Pressure body of a DN125 butterfly valve. Datum: centre of the waterway, z up the stem, y along the pipe.
- Sits between pipe flanges 56 mm apart and hangs on their M16 bolts: 210 mm circle, nearest bolts 22.5 degrees either side of z.
- Holds a rubber seat: 148 mm outside over the middle 42 mm, with lips of 157 mm beyond. The seat must stand 1 mm proud at each flange.
- Carries a 22 mm stem, foot at z = -98, in bushes of 25 mm outside diameter at z = -100 to -75 and 75 to 100, and 28 mm at 148 to 168.
- Above them lie a 30 x 1.5 mm retaining ring at z = 170.5 and a bore snap ring for 30 mm.
- Top face at z = 178: ISO 5211 F07, M8 on 70 mm, spigot 55 x 2.5 mm.
- 16 bar, test 24 bar; 9.7 kN along y at each 25 mm bush; 610 N up the stem.
- Water, and oil to 180 °C. 2,000 a year.

The body must resist the medium and combine ring, neck, ears and flange, so it is investment cast in 316 and machined where it mates.

The ring is 175 mm across and 54 mm wide, which leaves the seat 1 mm proud on each side. Over the lips 9 mm of wall remains: 2.4 × 78.5 / 9 = 21 MPa at test pressure.

All stem bores are cut from the top along one axis. They step from 25 to 25.5, 28 and 30 mm, so each bush that goes in from the top grips only in its own seat. The lowest would have to be forced through the upper 25 mm seat, so it goes in from the waterway. The bore ends at z = -100 inside a closed foot, which leaves no leak path below. A groove of 31 mm above the retaining ring takes the snap ring.

The neck is a 39 mm octagon, with at least 6 mm of wall beside the 25 mm bore. It ends in a 90 mm flange, 9 mm thick, with a 3 mm deep recess for the spigot. Four 10 mm ears have 27 mm slots, which leave an M16 bolt 5.5 mm of play each side.

CAD program (CadQuery, mm):

```python
"""Valve body."""

import cadquery as cq
from math import cos, radians, sin, sqrt

SIDES = (-1, 1)
F07_PCD = 70
SPIGOT_D = 55
RECESS_H = 3
F07 = [(i * F07_PCD / sqrt(8), j * F07_PCD / sqrt(8)) for i in SIDES for j in SIDES]
FACE = 56
RING_D = 175
RING_W = 54
WAIST_D, WAIST_W, LIP_D = 148, 42, 157
NECK_H, NECK_W, FOOT_H, FOOT_W, FLANGE_D, FLANGE_T = 178, 39, 118, 34, 90, 9
PAD_W, PAD_H, PAD_Z, FLARE_W, FLARE_Z = 28, 26, 144, 56, (82, 99)
EAR_R, EAR_ANGLE, EAR_W, EAR_HOLE, EAR_SLOT, EAR_T, WEB_H = 107, 22.5, 42, 27, 9, 10, 110
BUSH_D = 25
BUSH_L = 25
BUSH_Z = (-100, 75)
SEAL_BUSH_D = 28
SEAL_BUSH_Z = (148, 168)
CLIP_ROOM_D, CLIP_ROOM_Z, KEEPER_T, NECK_GROOVE, COVE_D = 30, 170.5, 1.5, (31, 1.3), 46  # the stem's retainer, and the cove under the flange


def polar(r, angle):
    return r * cos(radians(angle)), r * sin(radians(angle))


SEAT_ROOM = [(LIP_D / 2, RING_W / 2), (LIP_D / 2, WAIST_W / 2), (WAIST_D / 2, WAIST_W / 2)]
STEM_BORES = [(BUSH_D, BUSH_Z[0]), (BUSH_D + 0.5, BUSH_Z[1] + BUSH_L), (SEAL_BUSH_D, SEAL_BUSH_Z[0]), (CLIP_ROOM_D, CLIP_ROOM_Z)]  # each bush meets only its own seat


def octagon(width, depth):
    return cq.Sketch().rect(width, depth).vertices().chamfer(0.32 * depth)


def ear_slot(r, angle, length, width):
    """A radial block with round ends, which forms an ear or cuts its slot, centred at r; length is between its end centres."""
    return (
        cq.Workplane("XZ")
        .transformed(rotate=(0, 0, angle))
        .center(r, 0)
        .slot2D(length + width, width)
        .extrude(EAR_T / 2, both=True)
    )


def ear_plate():
    angles = [up + s * EAR_ANGLE for up in (90, 270) for s in SIDES]
    ears = (
        cq.Workplane("XZ")
        .rect(2 * EAR_R * sin(radians(EAR_ANGLE)), 2 * WEB_H)
        .extrude(EAR_T / 2, both=True)
    )
    for a in angles:
        ears = ears.union(ear_slot(EAR_R - 20, a, 40, EAR_W))
    ears = ears.edges("|Y").filter(lambda e: abs(abs(e.Center().z) - WEB_H) < 0.01).fillet(5)
    for a in angles:
        ears = ears.cut(ear_slot(EAR_R - EAR_SLOT / 2, a, EAR_SLOT, EAR_HOLE))
    return ears


def body_casting():
    half = [(RING_D / 2, RING_W / 2), *SEAT_ROOM]
    under_flange = NECK_H - FLANGE_T

    neck = cq.Workplane("XY").placeSketch(octagon(NECK_W, NECK_W)).extrude(under_flange)
    foot = cq.Workplane("XY").placeSketch(octagon(FOOT_W, FOOT_W)).extrude(-FOOT_H)
    flare = (
        cq.Workplane("XY")
        .placeSketch(
            octagon(FLARE_W, NECK_W).moved(cq.Location((0, 0, FLARE_Z[0]))),
            octagon(NECK_W, NECK_W).moved(cq.Location((0, 0, FLARE_Z[1]))),
        )
        .loft()
    )
    cove = cq.Solid.makeCone(COVE_D / 2 - 5, COVE_D / 2, 5, cq.Vector(0, 0, under_flange - 5))
    pad = cq.Workplane("XY", origin=(0, 0, PAD_Z)).box(PAD_W, NECK_W + 2, PAD_H)
    flange = cq.Workplane("XY", origin=(0, 0, under_flange)).circle(FLANGE_D / 2).extrude(FLANGE_T)

    # band over the upper ring
    band_r = RING_D / 2 + 2
    band = (
        cq.Workplane("XZ")
        .moveTo(0, 0)
        .lineTo(*polar(band_r, 30))
        .threePointArc((0, band_r), polar(band_r, 150))
        .close()
        .extrude(15, both=True)
    )

    bore = cq.Workplane("XZ").circle(RING_D / 2 - 1).extrude(FACE, both=True)
    ring = (
        cq.Workplane("XY")
        .polyline(half + [(r, -y) for r, y in reversed(half)])
        .close()
        .revolve(360, (0, 0, 0), (0, 1, 0))
    )
    return (
        neck.union(foot)
        .union(flare)
        .union(cove)
        .union(pad)
        .union(flange)
        .union(ear_plate())
        .union(band)
        .cut(bore)
        .union(ring)
    )


body = body_casting()
top = cq.Workplane("XY", origin=(0, 0, NECK_H))
for d, floor in STEM_BORES:
    body = body.cut(top.circle(d / 2).extrude(floor - NECK_H))
body = body.cut(
    cq.Workplane("XY", origin=(0, 0, CLIP_ROOM_Z + KEEPER_T))
    .circle(NECK_GROOVE[0] / 2)
    .extrude(NECK_GROOVE[1])
)
body = body.cut(top.circle(SPIGOT_D / 2).extrude(-RECESS_H))
body = body.cut(top.pushPoints(F07).circle(9 / 2).extrude(-FLANGE_T))

result = body
```
